The bottom piece of a robot arm carries the first joint, takes in the supply cable and stands on a Ø128 pedestal flange. From that flange's face, which is zero, there are four M6 threads on a 110 mm circle at 45° and every 90°, and two Ø5 dowels on the same circle at 90 and 270°, 6 mm proud. The joint ends in a Ø77.93 disc with its lower face at 81.4 mm. Ten radial M4 threads lie round it at 88.5 mm, at 18° and every 36°, with a Ø3 pin, 2.5 mm proud, at 0°. The joint's Ø90 housing starts at 93.9 mm and turns. A slide ring under a rubber ring, 10.3 mm wide and Ø89.5 outside, covers the screws and the gap; the two need a Ø86.2 bed from 84.1 mm up. An 8 mm cable enters level at 0°, 5.5 mm up, in a rubber grommet 50 to 63 mm from the axis, whose inner 6 mm are a 15 mm wide collar; the cable needs a clamp, an earth screw and a 40 × 44 mm filter board with room for wires. Loads are 56 Nm tilting and 56 Nm turning. Operators bolt the arm down from above; 3,000 a year.

Nearly every face is round, so the bracket is turned from 6061-T6. Slot and wells are milled, and the holes drilled in a jig.

A Ø128 drum narrows in a cone to Ø90, the joint's own size. On top, a Ø78 bore takes the disc on a ledge. The 4.1 mm rim has ten countersunk seats, each carrying 56,000 / 39 / 10 = 144 N from turning, and a slot for the pin. Tilt about the ledge's edge adds up to 2 × 56,000 / 15 / 39 = 191 N at right angles to that, so the worst seat carries 239 N, which is little for an M4 screw. The rim's face stops at 93.7 mm, 0.2 mm short of the turning housing.

Ø11 wells run down through the cone to 20 mm, so a long key reaches the M6 screws. Under 56 Nm of tilt the two far ones bear about 257 N each. One dowel has a round hole and the other a slot, which forgives an error in their spacing.

A 7 mm web splits the inside. Cable clamp and earth screw lie below it and the filter board above, with a Ø14 hole between.

CAD program (CadQuery, mm):

```python
"""Base bracket."""

import cadquery as cq

SHOULDER_HEIGHT = 151.9
LEAD = 0.5  # lead-in chamfer
BREAK = 0.3  # broken edge
PITCH = {3: 0.5}
CLEAR = {4: 4.5, 6: 6.6}
SUNK_HEAD = {4: 7.5}  # DIN 965 six-lobe
SUNK_LAND = {4: 0.45}  # the cylinder above the head's cone
SEAM_GAP = 0.2
KEY_PIN = (3, 8)
KEY_SLOT = 3.03
STANDOFF_STUD = 6

# The large joint module
R = 45  # barrel
END = -58  # z of the barrel's output end
RIM = 9.6  # length of a coupling's rim
SPIGOT_R = 39
COUPLING = (10, 4, 10)  # radial screws: count, thread, length
SPLINE = (30, -65.5, 6.5)  # rigid spline: radius, z, width
FLANGE_T = 5
RIM_R = R - 1.9
SCREW_Z = -COUPLING[1] - 1.2  # the coupling's screws and dowel, from the rim's face
SLOT_DEPTH = KEY_PIN[0] / 2 + BREAK - SCREW_Z
SEAT_Z = END - SEAM_GAP  # face of the rim that takes the output flange
DEPTH = SEAT_Z - (SPLINE[1] - FLANGE_T)

BASE_R, BASE_DRUM, BASE_NECK = 64, 22, 75
BASE_SEAT = SHOULDER_HEIGHT + SEAT_Z
BASE_FLOOR, BASE_RECESS_R, BASE_ROOM_R = (12, 19), 47, 37
BASE_PCD, BASE_WELL_D, BASE_WELL_Z = 110, 11, 20
BASE_RELIEF = (60, 6, 29.5)  # radius, diameter, floor: takes the feather edge off each well
DOWEL_L = 12
DOWEL_HOLE = 5.03
DOWEL_SLOT = 7
EARTH_AT = (18, -26)
CABLE_D, CABLE_SLOT, CABLE_SLOT_X = 8, (12, 11), 43.5
CABLE_HOLE = (24, 14)  # x, diameter
SADDLE_X = 42
SADDLE_T = 1
SADDLE_SCREWS = 18
LEDGE_R, LEDGE_Z = 38, (CABLE_SLOT[1] + CABLE_D) / 2 + SADDLE_T
GROMMET_X, GROMMET_COLLAR = (50, 63), (15, 6)
FILTER_X = -4
FILTER_HOLES = (30, 34)
HEAD_SUNK = 0.2  # M4 is tightened to 1.9 N m: 85 MPa on the seats


def drill(places, d, z, depth):
    """Pins that stand on z at places (x, y)."""
    return cq.Workplane("XY", origin=(0, 0, z)).pushPoints(places).circle(d / 2).extrude(depth)


def bolt_circle(radius, d, z, top):
    """Four pins between the axes, from z up to top."""
    return cq.Workplane("XY", origin=(0, 0, z)).polarArray(radius, 45, 360, 4).circle(d / 2).extrude(top - z)


def countersink(d, depth, run_out=1):
    """Cutter for a coupling's screw along x; the cone runs on past the head's land."""
    radius, edge = SUNK_HEAD[d] / 2 + run_out, run_out - SUNK_LAND[d]
    return (
        cq.Workplane("XZ", origin=(RIM_R - HEAD_SUNK, 0, BASE_SEAT + SCREW_Z))
        .polyline([
            (-depth, 0),
            (-depth, CLEAR[d] / 2),
            (edge - radius + CLEAR[d] / 2, CLEAR[d] / 2),
            (edge, radius),
            (edge, 0),
        ])
        .close()
        .revolve(360, (0, 0, 0), (1, 0, 0))
    )


base_profile = [
    (0, BASE_FLOOR[0]),
    (LEDGE_R, BASE_FLOOR[0]),
    (LEDGE_R, LEDGE_Z + LEAD),
    (LEDGE_R + LEAD, LEDGE_Z),
    (BASE_RECESS_R, LEDGE_Z),
    (BASE_RECESS_R, LEAD),
    (BASE_RECESS_R + LEAD, 0),
    (BASE_R - LEAD, 0),
    (BASE_R, LEAD),
    (BASE_R, BASE_DRUM),
    (R, BASE_NECK),
    (R, BASE_SEAT - RIM - BREAK),
    (R - BREAK, BASE_SEAT - RIM),
    (RIM_R, BASE_SEAT - RIM),
    (RIM_R, BASE_SEAT),
    (SPIGOT_R + LEAD, BASE_SEAT),
    (SPIGOT_R, BASE_SEAT - LEAD),
    (SPIGOT_R, BASE_SEAT - DEPTH),
    (BASE_ROOM_R, BASE_SEAT - DEPTH),
    (BASE_ROOM_R, BASE_FLOOR[1]),
    (0, BASE_FLOOR[1]),
]

part = (
    cq.Workplane("XZ")
    .polyline(base_profile)
    .close()
    .revolve(360, (0, 0, 0), (0, 1, 0))
    .edges(cq.selectors.NearestToPointSelector((0, 0, BASE_DRUM)))
    .fillet(8)
    .edges(cq.selectors.NearestToPointSelector((0, 0, BASE_NECK)))
    .fillet(40)
)

# Seats of the coupling's screws and slot for the dowel
screw = countersink(COUPLING[1], RIM_R - SPIGOT_R + 1)
for k in range(COUPLING[0]):
    part = part.cut(screw.rotate((0, 0, 0), (0, 0, 1), (k + 0.5) * 360 / COUPLING[0]))
part = part.cut(
    cq.Workplane("XY", origin=((RIM_R + SPIGOT_R) / 2, 0, BASE_SEAT - SLOT_DEPTH))
    .box(RIM_R - SPIGOT_R + 1, KEY_SLOT, SLOT_DEPTH, centered=(True, True, False))
)

# Base bolts in their wells
part = (
    part.cut(bolt_circle(BASE_PCD / 2, BASE_WELL_D, BASE_WELL_Z, BASE_NECK))
    .cut(bolt_circle(BASE_RELIEF[0], BASE_RELIEF[1], BASE_RELIEF[2], BASE_NECK))
    .cut(bolt_circle(BASE_PCD / 2, CLEAR[6], 0, BASE_WELL_Z))
)

# Base dowels: hole and slot
part = part.cut(drill([(0, BASE_PCD / 2)], DOWEL_HOLE, 0, DOWEL_L / 2 + 1)).cut(
    cq.Workplane("XY", origin=(0, -BASE_PCD / 2, 0))
    .rect(DOWEL_HOLE, DOWEL_SLOT)
    .extrude(DOWEL_L / 2 + 1)
    .edges("|Z")
    .fillet(2)
)

# Tapped holes for the cable's saddle
saddle_screws = [(SADDLE_X, side * SADDLE_SCREWS / 2) for side in (-1, 1)]
part = part.cut(drill(saddle_screws, 3 - PITCH[3], LEDGE_Z, STANDOFF_STUD + 2 * PITCH[3])).cut(
    drill(saddle_screws, 3, LEDGE_Z, STANDOFF_STUD)
)

# Holes in the floor: earth, cable, filter
filter_screws = [(FILTER_X + i * FILTER_HOLES[0] / 2, k * FILTER_HOLES[1] / 2) for i in (-1, 1) for k in (-1, 1)]
part = (
    part.cut(drill([EARTH_AT], 4, 0, BASE_FLOOR[1]))
    .cut(drill([(CABLE_HOLE[0], 0)], CABLE_HOLE[1], 0, BASE_FLOOR[1]))
    .cut(drill(filter_screws, 3, 0, BASE_FLOOR[1]))
)

# the cable's slot
cable_slot = (
    cq.Workplane("XY", origin=(BASE_R, 0, 0))
    .rect(2 * (BASE_R - CABLE_SLOT_X), CABLE_SLOT[0])
    .extrude(CABLE_SLOT[1])
    .edges("|Z")
    .fillet(GROMMET_COLLAR[1] / 2)
)
collar = (
    cq.Workplane("XY", origin=(GROMMET_X[0] + GROMMET_COLLAR[1] / 2, 0, 0))
    .slot2D(sum(GROMMET_COLLAR), GROMMET_COLLAR[1], 90)
    .extrude(CABLE_SLOT[1])
)
part = part.cut(cable_slot.union(collar))

result = part
```
